Twenty copper bars, each 3.5 mm in diameter on a 44.6 mm circle, stand 7 mm out of each end of a rotor core 49.3 mm in diameter. This part joins their ends electrically. It turns at 18,000 rpm inside stator coils with a 53 mm bore, around a 34 mm steel hub, and has 8 mm of axial room from the core's face. The field has two poles. We need 4,000 a year.

With two poles and 20 bars, the ring carries 1 / (2 sin 9°) = 3.2 times the current of one bar. A bar has 9.6 mm², so the ring needs 31 mm² to run no hotter. At 49.3 mm outside, 36 mm inside and 7 mm long it has 47 mm².

ETP copper conducts best and brazes to the bars. The ring is turned, then drilled through with twenty 3.55 mm holes, which leave 0.025 mm all round for the filler along the full 7 mm of each bar. The furnace gas must be free of hydrogen, which makes this copper brittle.

Brazing leaves the copper soft, so speed needs a check. The mean hoop stress is 15 MPa; if the bars carried none of it, the section between a hole and the edges would see 31 MPa, still below the roughly 50 MPa at which soft copper yields. The outside is flush with the core, so both can be ground together.

CAD program (OpenSCAD, mm):

```openscad
// Cage ring.

$fn = 96;

STATOR_BORE = 50;
AIR_GAP = 0.35;
ROTOR_D = STATOR_BORE - 2 * AIR_GAP;
BARS = 20;
BAR_HOLE = 3.55;
BAR_CIRCLE = 44.6;
END_RING_BORE = 36;
END_RING_L = 7;

module bar_holes() {
    for (i = [0 : BARS - 1])
        rotate(i * 360 / BARS)
            translate([BAR_CIRCLE / 2, 0])
                circle(d = BAR_HOLE);
}

module end_ring() {
    linear_extrude(END_RING_L)
        difference() {
            circle(d = ROTOR_D, $fn = 180);
            circle(d = END_RING_BORE, $fn = 180);
            bar_holes();
        }
}

end_ring();
```
